- Turns a robot's wheel leg about its vertical steering shaft, ±90°.
- Datum: the shaft's axis, at the top face of the bearing that the part stands on; z is up.
- Shaft: 22 mm seat up to z = 14.5, then an M20 × 1 thread. The nut, with a 26 mm face, must clamp the part on the bearing's inner ring, which has a 25 mm bore and a face 34 mm across.
- Key in the shaft: 6 mm wide, 14 long, standing 2.5 proud.
- Mating pinion: 24 teeth, module 1.5, 20°, from z = 1.5 to 13.5, its axis 42 mm away.
- Room: a pocket 54 mm across, from z = 0 to 14.5, with a recess 36 mm across above it.
- Torque: 12 N m rated, 24 N m peak, both ways.
- Greased and sealed from the weather.
- 800 a year.

A 42 mm centre distance at module 1.5 leaves 32 teeth against the pinion's 24. At 24 N m the teeth carry 24 / 0.024 = 1000 N. Over a 12 mm face that is about 1000 / (12 × 1.5 × 0.36) = 154 MPa at the root, modest for hardened 42CrMo4.

At the key, 2.2 kN on 8 × 2.5 mm of straight flank is 109 MPa.

The blank is turned, hobbed, broached and hardened. The 22 mm bore is ground last, because hardening moves it. A 31 mm hub stands 1.5 mm proud on both sides. It keeps the teeth off the pocket's floor and makes the gear 15 mm long. It ends 0.5 mm above the shaft's seat, so the nut clamps the gear and not the shaft's shoulder. The teeth are thinned by 0.08 mm for backlash. The tips, 51 mm across, clear the pocket by 1.5 mm.

The part in build123d (millimetres):

```python
"""Steering gear."""

from functools import cache
from math import acos, cos, pi, radians, sin, tan
from build123d import *

SIDES = (1, -1)
BELOW = (Align.CENTER, Align.CENTER, Align.MAX)
ABOVE = (Align.CENTER, Align.CENTER, Align.MIN)


def at_z(z):
    return Plane.XY.offset(z)


def sunk(places, depth):
    return [place * Pos(0, 0, -depth) for place in places]


def drill(places, d, depth, point=False):
    """Holes from each place into the work; a blind one ends in the drill's point."""
    with Locations(*places):
        Cylinder(d / 2, depth, align=BELOW, mode=Mode.SUBTRACT)
    if point:
        with Locations(*sunk(places, depth)):
            Cone(0, d / 2, 0.3 * d, align=BELOW, mode=Mode.SUBTRACT)


def outline(points, plane=Plane.XY, radius=0):
    with BuildSketch(plane) as sketch:
        with BuildLine():
            Polyline(*points, close=True)
        make_face()
        if radius:
            fillet(sketch.vertices(), radius)
    return sketch.sketch


def block(x0, x1, y0, y1, z0, z1, radius=0, mode=Mode.ADD):
    extrude(outline([(x0, y0), (x1, y0), (x1, y1), (x0, y1)], at_z(z0), radius), z1 - z0, dir=(0, 0, 1), mode=mode)


MODULE = 1.5
GEAR_TEETH = 32
GEAR_W = 12
GEAR_HUB_H = 1.5
BACKLASH = 0.08
GEAR_L = GEAR_W + 2 * GEAR_HUB_H
SEAT_D = 22
KEYS = {"gear": (6, 6, 14, 3.5), "axle": (8, 7, 28, 4), "pinion": (5, 5, 18, 3)}
KEY_ROOF = 0.3


def hub_keyway(kind, d, z0, z1):
    width, height, _, depth = KEYS[kind]
    block(0, d / 2 + height - depth + KEY_ROOF, -width / 2, width / 2, z0, z1, mode=Mode.SUBTRACT)


def gear_outline(teeth, z):
    """Involute teeth of 20 degrees, one of them on +x."""
    pitch = MODULE * teeth / 2
    base, root, tip = pitch * cos(radians(20)), pitch - 1.25 * MODULE, pitch + MODULE
    involute = lambda r: tan(acos(min(base / r, 1))) - acos(min(base / r, 1))
    half = lambda r: (pi * MODULE / 2 - BACKLASH) / (2 * pitch) + involute(pitch) - involute(r)
    at = lambda r, a: (r * cos(a), r * sin(a))
    start = max(base, root + 0.3)
    with BuildSketch(at_z(z)) as wheel:
        with BuildLine():
            for k in range(teeth):
                a, b = 2 * pi * k / teeth, 2 * pi * (k + 1) / teeth
                for side in SIDES:
                    ThreePointArc(*[at(r, a + side * half(r)) for r in (start, pitch, tip)])
                    Line(at(root, a + side * half(start)), at(start, a + side * half(start)))
                ThreePointArc(at(tip, a - half(tip)), at(tip, a), at(tip, a + half(tip)))
                ThreePointArc(at(root, a + half(start)), at(root, (a + b) / 2), at(root, b - half(start)))
        make_face()
    return wheel.sketch


GEAR_HUB_D = 31


@cache
def make_steering_gear():
    with BuildPart() as gear:
        extrude(gear_outline(GEAR_TEETH, GEAR_HUB_H), GEAR_W)
        Cylinder(GEAR_HUB_D / 2, GEAR_L, align=ABOVE)
        drill([Pos(0, 0, GEAR_L)], SEAT_D, GEAR_L)
        hub_keyway("gear", SEAT_D, 0, GEAR_L)
    return gear.part


result = make_steering_gear()
```
